A satellite antenna on top of a robotic mower needs a cover that lets it see the sky and keeps water off it.

Measured from the console's flat top face, about the antenna's axis, in mm:

- The antenna is 56 across and reaches up to 10. It is glued to a steel disc, 92 across and 0.5 thick, which lies on the console.
- Round the disc the console has an upright neck, 100 across and 5.2 high, with an O-ring 99 × 3 on it.
- Thread-forming screws, 2.9 in diameter, come up through console and disc at three evenly spaced places on a circle of 80, and may reach 6.5 above the disc.
- The console's top is flat out to a radius of 70.
- Satellite signals at 1.2 to 1.6 GHz must pass with little loss.
- Sun, rain and hose jets, IP56.
- 10,000 a year.

Nothing conductive may lie over the antenna, so I use unfilled ASA, which also stands the sun. The top is 2.5 mm thick with its underside at 11, 1 mm clear of the antenna.

The seal works radially. An inner ring, 104.6 in bore, surrounds the 100 mm neck and leaves 2.3 mm for the 3 mm cord, a squeeze of 23%. That doesn't depend on how hard the screws are tightened. A shoulder above the cord keeps it from climbing.

Outside it a second skirt, 120 across, ends 2 mm above the console. It takes the direct jet off the seal and lets water run out.

Three bosses reach down to the steel disc and clamp it. Their pilot holes are blind, so the top stays whole. Every wall draws along the axis, and a plain two-part mould does it.

The part in CadQuery (millimetres):

```python
"""Antenna cap."""

import math
import cadquery as cq

WALL = 2.5  # small covers and trim
SMALL = (2.9, 6, 2.35, 3.4)
PUCK_R = 60
PUCK_TOP_R = 47
PUCK_H = 13.5
NECK_R = 50
PUCK_PCD = 80
GROUND_T = 0.5


def lean(length, degrees):
    return abs(length) * math.tan(math.radians(degrees))


def peg(d, z0, z1, draft=0.6):
    """A round boss or core pin, d across at z0, that narrows by its draft toward z1."""
    return cq.Solid.makeCone(d / 2, d / 2 - lean(z1 - z0, draft), z1 - z0, pnt=cq.Vector(0, 0, z0))


def turned(*profile):
    """The (r, z) outline revolved about z."""
    return cq.Workplane("XZ").polyline(profile).close().revolve(360, (0, 0, 0), (0, 1, 0))


under, seal = PUCK_H - WALL, NECK_R + 2.3
boss = peg(SMALL[1], GROUND_T, under + 1, -0.6)
pilot = peg(SMALL[2] + 0.1, GROUND_T, under, 0.5)
screws = cq.Workplane("XY").polarArray(PUCK_PCD / 2, 90, 360, 3)

cap = (
    turned(
        (0, PUCK_H),
        (PUCK_TOP_R - 0.6, PUCK_H),
        (PUCK_TOP_R, PUCK_H - 0.6),
        (PUCK_TOP_R + 0.1, PUCK_H - 1.3),
        (PUCK_R - 6, PUCK_H - 1.9),
        (PUCK_R - 2, PUCK_H - 3),
        (PUCK_R - 0.3, PUCK_H - 5),
        (PUCK_R, 4),
        (PUCK_R, 2),
        (PUCK_R - 2.2, 2),
        (PUCK_R - 2.5, PUCK_H - 5.6),
        (seal + 2.2, PUCK_H - 4.4),
        (seal + 2, 0.3),
        (seal + 0.5, 0.3),
        (seal, 1),
        (seal - 0.05, 3.7),
        (NECK_R + 0.6, 3.7),
        (NECK_R + 0.5, PUCK_H - 4.2),
        (PUCK_TOP_R - 1, PUCK_H - 3.6),
        (PUCK_TOP_R - 3, under),
        (0, under),
    )
    .union(screws.eachpoint(lambda loc: boss.moved(loc), True))
    .cut(screws.eachpoint(lambda loc: pilot.moved(loc), True))
)

result = cap
```
